Please design the shaft that takes the belt drive into the shoulder gear of a six-axis arm. Measure along its axis from the gear's output face, positive outward.

- Gear input: bore 12 mm with a keyway for a 4 mm key, from -50 to -4 mm.
- Two ball bearings 12 × 32 × 10, at -0.5 to 9.5 and 14.2 to 24.2 mm. Their outer rings are held in the hub; the shaft must fix itself lengthwise between the inner rings.
- Pulley: bore 12 mm, 4 mm key, 19 mm wide, centred at 37.5 mm. Its boss runs back to the outer bearing. An M4 set screw opposite the key holds it on the shaft.
- A cover closes the space at about 59 mm.

It turns at up to 4,320 rpm and carries 5.9 N m at peak, in both directions. The space is dry. The gear and pulley must slide on by hand; the bearings may be pressed.

Gear, bearings and pulley all have 12 mm bores, so the diameter is given. What remains is the fits and the lengthwise location.

The two bearing seats are 12.01 mm for a light press. Between them a collar, 16 mm in diameter and 4.7 mm long, stops both inner rings. A 14.5 mm collar is too low: its 0.5 mm chamfers leave a flat face only to 13.5 mm, and the rings' corners, rounded by 0.6 mm or more, reach to at least 13.2 mm. That leaves 0.15 mm to bear on at best. At 16 mm the face reaches to 15 mm, bears on up to 0.9 mm of each ring, and the shaft can't move either way. Both ends are 11.97 mm, so gear and pulley slide on and the bearings pass over them freely. The shaft runs from -21 to 47.5 mm: 68.5 mm long, ending 0.5 mm past the pulley and clear of the cover.

Each end has a closed keyway for a 4 × 14 key, 2.5 mm deep. At peak a key carries 5.9 / 0.006 = 980 N. On the 1.5 mm that stands in the pulley, over 10 mm of straight flank, that is 65 MPa.

I turn it from 42CrMo4 and mill both keyways from the same side, in one setting.

CAD program (CadQuery, mm):

```python
"""J2 input shaft."""

import cadquery as cq

LEAD_IN = 0.5
SLIP = 0.06
GRIP = 0.02
HUB_PILOT, HUB_SHOULDER, CIRCLIP_LAND = 2, 1.5, 1.5
CIRCLIP = 1.2  # DIN 472: thickness for a bore of 32
KEYSEAT = 2.5  # DIN 6885: depth in the shaft

bore, key = 12, 4
unit_end = -4
out, belt, top = 48, 85.5, 27
width = 10
key_length = 14
pulley_half = 9.5


def hub_bearings():
    """From where to where the input shaft's two bearings lie: at the two ends of the drive hub."""
    return HUB_SHOULDER - HUB_PILOT, top - CIRCLIP_LAND - CIRCLIP - 0.1


def input_shaft():
    """From the driven pulley to the wave generator, keyed to both. A bearing is pressed on against each side of its collar, which stands well above the rings' rounded corners"""
    first, last = hub_bearings()
    end, seat, collar = (bore - SLIP / 2) / 2, (bore + GRIP / 2) / 2, (bore + 4) / 2
    bottom = unit_end - key_length - 3
    tip = belt - out + pulley_half + LEAD_IN
    lead = seat - (seat - end) * LEAD_IN / 1.5  # radius on the slope, LEAD_IN before the seat
    shaft = (
        cq.Workplane("XZ")
        .polyline([
            (0, bottom),
            (end - LEAD_IN, bottom),
            (end, bottom + LEAD_IN),
            (end, first - 1.5),
            (lead, first - LEAD_IN),
            (seat, first + LEAD_IN),
            (seat, first + width),
            (collar - LEAD_IN, first + width),
            (collar, first + width + LEAD_IN),
            (collar, last - width - LEAD_IN),
            (collar - LEAD_IN, last - width),
            (seat, last - width),
            (seat, last - LEAD_IN),
            (lead, last + LEAD_IN),
            (end, last + 1.5),
            (end, tip - LEAD_IN),
            (end - LEAD_IN, tip),
            (0, tip),
        ])
        .close()
        .revolve(360, (0, 0, 0), (0, 1, 0))
    )
    keyseats = (
        cq.Workplane("YZ", origin=(bore / 2 - KEYSEAT, 0, 0))
        .pushPoints([(0, unit_end - 1 - key_length / 2), (0, belt - out)])
        .slot2D(key_length, key, 90)
        .extrude(KEYSEAT)
    )
    return shaft.cut(keyseats)


result = input_shaft()
```
